After an oil diffusion pump is switched off, water runs through a copper coil under its boiler plate, and this port leads each of the coil's two ends out through the pump's mild steel skirt to the site's 3/8 NPT male pipe. Measured outward from the pump's axis, the 12.7 mm tube ends at 440 mm and the skirt's wall lies from 443 to 449 mm, while the underside of the boiler plate's rim is 14.4 mm above the tube's centreline. The port stands dry beside a plate at about 230 °C for whole runs, is then flooded at up to 7 bar, and is needed 200 times a year.

This port has to join copper tube, a mild steel skirt and site pipe, and it goes from dry heat to water again and again. I turn it from nickel alloy 625 bar, which can be welded into the skirt and brazed to the copper, and does not rust in its wet bore as mild steel would. 304 would do as much for less money, but each run boils the leftover water dry in the bore, and the chlorides that gather there can crack that steel where the weld has left it under stress, which would let water into the heater room. Alloy 625 withstands this. The weld to the skirt takes a filler of the same alloy.

The outside is 26 mm. That passes under the boiler plate's rim with 14.4 − 13 = 1.4 mm to spare and leaves 4.5 mm of wall round the thread's mouth. The 12.8 mm bore gives the braze 0.1 mm of play, and the tube enters it by 12 mm.

At 42 mm long, the port ends 470 mm from the axis, so 21 mm stands outside the skirt. The thread takes the last 10.4 mm of that, which keeps it about 10 mm away from the weld.

CAD program (OpenSCAD, mm):

```openscad
// Quick cool port. Its inner end is at z = 0, 428 mm out from the pump's axis, and z points outward.
// Nickel alloy 625: chlorides that dry in the bore can crack 304 at the weld.

$fn = 96;

TUBE_D = 12.7;
SOLDER = 0.1;
NPT_TAPER = 1 / 16;
NPT_MOUTH = [14.95, 17];
NPT_DEPTH = 10.4;
NPT_DRILL = [14, 20];
NPT_D = NPT_MOUTH[1] - NPT_TAPER * NPT_DEPTH;  // the thread is drawn plain, at the major diameter of its small end
SOCKET_D = TUBE_D + SOLDER;
QUICK_PORT_D = 26;
QUICK_PORT_L = 42;
eps = 0.01;

module ring(d, bore, height) {
    difference() {
        cylinder(d = d, h = height);
        translate([0, 0, -eps])
            cylinder(d = bore, h = height + 2 * eps);
    }
}

// The room of a blind hole below z = 0, with its drill point.
module drilled(d, depth) {
    rotate_extrude()
        polygon([[0, eps], [0, -depth - 0.3 * d], [d / 2, -depth], [d / 2, eps]]);
}

module tapped(thread, thread_depth, core, depth) {
    drilled(core, depth);
    translate([0, 0, -thread_depth])
        cylinder(d = thread, h = thread_depth + eps);
}

difference() {
    ring(QUICK_PORT_D, SOCKET_D, QUICK_PORT_L);
    translate([0, 0, QUICK_PORT_L])
        tapped(NPT_D, NPT_DEPTH, NPT_DRILL[0], NPT_DRILL[1]);
}
```
